Each of a motor's twelve stator teeth needs a cap on its rear end that insulates the coil and holds the coil's two terminals. Datum: motor axis and the stack's rear face; x runs outward along the tooth.

- Tooth 2.6 mm wide from x = 12.4 to 16.5. The stack has a 1 mm hole at x = 16.5, and 1 mm bumps, 0.25 high, at x = 13 and 14.9.
- 84 turns of wire, 0.3 mm over the enamel, wound under tension. Film on the tooth's sides reaches 1.4 mm past the stack.
- Two bronze pins, 0.5 × 5 mm, at (17.25, ±2.2), from 0.8 mm up. Each takes three turns of wire and is soldered.
- A wiring board rests 4.5 mm above the stack.
- Stay outside radius 11.8 mm, inside 18.6 mm, and within 6.8 mm of width at the outer end.
- Winding heat to 130 °C; 1.2 million a year.

Soldering heat at the pins and an inner cheek only 0.6 mm thick at its middle point to PPS with 40% glass, injection moulded round the two pins.

A saddle as wide as the tooth carries the wire. Its sides stand straight for 1.4 mm, where the film laps them, then round over at 0.5 mm, so it is 1.9 mm high. The inner cheek fills the 0.6 mm between the bore and x = 12.4. The outer cheek reaches radius 18.2 mm and leaves at least 0.5 mm of resin round each pin.

Beside its middle the outer cheek is 3.2 mm high. That leaves 1.3 mm under the board for three turns of 0.3 mm wire. The middle, 2.4 mm wide, rises to 4.5 mm and carries the board.

A 0.92 mm peg locates the cap in the stack until the coil traps it. Two shallow pockets clear the bumps.

CAD program (FreeCAD, mm):

```python
"""Terminal insulator. The rear cap: its outer cheek is moulded round the two pins, and carries the wiring board between them."""

import FreeCAD as App
import Part
from FreeCAD import Vector

BORE_D = 23.6
TOOTH_W = 2.6
SHOE_X = 12.4
YOKE_X = 16.5
PEG_X = 16.5
PEG_HOLE_D = 1
LOCKS, LOCK_D, LOCK_H = [(13, 0), (14.9, 0)], 1, 0.25  # half-sheared pegs, by which the die locks each sheet to the next
LINER_LAP = 1.4
CAP_R, CAP_INNER_H, CAP_H, CAP_INNER_W, CAP_OUTER_W, PEG_L = 0.5, 3.7, 4.5, 5.6, 6.6, 1.5
CAP_SADDLE = LINER_LAP + CAP_R
POST_R, POST_H, BOARD_SEAT_W = 18.2, 3.2, 2.4  # the rear insulator's outer cheek, which holds the two terminal pins
PIN_X, PIN_Y, PIN_D, PIN_L, PIN_AT = 17.25, 2.2, 0.5, 5, 0.8
PINS = [(PIN_X, -PIN_Y), (PIN_X, PIN_Y)]


def round_bar(radius):
    """A cylinder about the origin as high as the cap, with its seam on -x, clear of the cheeks."""
    return Part.makeCylinder(radius, CAP_H).rotated(Vector(0, 0, 0), Vector(0, 0, 1), 180)


def cheeks(outer, post_h, bore=BORE_D / 2):
    """An insulator's two cheeks, flush with shoe and yoke, between the radii bore and outer; the outer one is post_h high beside its middle."""
    inner_cheek = Part.makeBox(TOOTH_W, CAP_INNER_W, CAP_INNER_H, Vector(SHOE_X - TOOTH_W, -CAP_INNER_W / 2, 0))
    inner_cheek = inner_cheek.cut(round_bar(bore))
    post, seat = [
        Part.makeBox(TOOTH_W, width, height, Vector(YOKE_X, -width / 2, 0))
        for width, height in ((CAP_OUTER_W, post_h), (BOARD_SEAT_W, CAP_H))
    ]
    outer_cheek = post.fuse(seat).removeSplitter().common(round_bar(outer))
    return inner_cheek.Solids + outer_cheek.Solids


def tooth_cap(outer, post_h):
    """Caps one end of a tooth: a saddle for the wire between two cheeks, and a peg that enters the stack. The liners lap its sides."""
    saddle = Part.makeBox(YOKE_X - SHOE_X, TOOTH_W, CAP_SADDLE, Vector(SHOE_X, -TOOTH_W / 2, 0))
    top_sides = [
        e for e in saddle.Edges
        if e.CenterOfMass.z > CAP_SADDLE - 0.01 and abs(e.CenterOfMass.y) > 0.01
    ]
    saddle = saddle.makeFillet(CAP_R, top_sides)
    peg = Part.makeCylinder(PEG_HOLE_D / 2 - 0.04, PEG_L, Vector(PEG_X, 0, -PEG_L))
    return saddle.multiFuse(cheeks(outer, post_h) + [peg]).removeSplitter()


def pin(d, length, point):
    """A round pin from z = 0, chamfered by point at both ends."""
    body = Part.makeCylinder(d / 2, length)
    return body.makeChamfer(point, [e for e in body.Edges if isinstance(e.Curve, Part.Circle)])


def make_terminal_pin():
    return pin(PIN_D, PIN_L, 0.15)


part = tooth_cap(POST_R, POST_H)
for x, y in PINS:
    part = part.cut(make_terminal_pin().translated(Vector(x, y, PIN_AT)))
for x, y in LOCKS:
    part = part.cut(Part.makeCylinder(LOCK_D / 2 + 0.1, LOCK_H + 0.05, Vector(x, y, 0)))

result = part
Part.show(result)
```
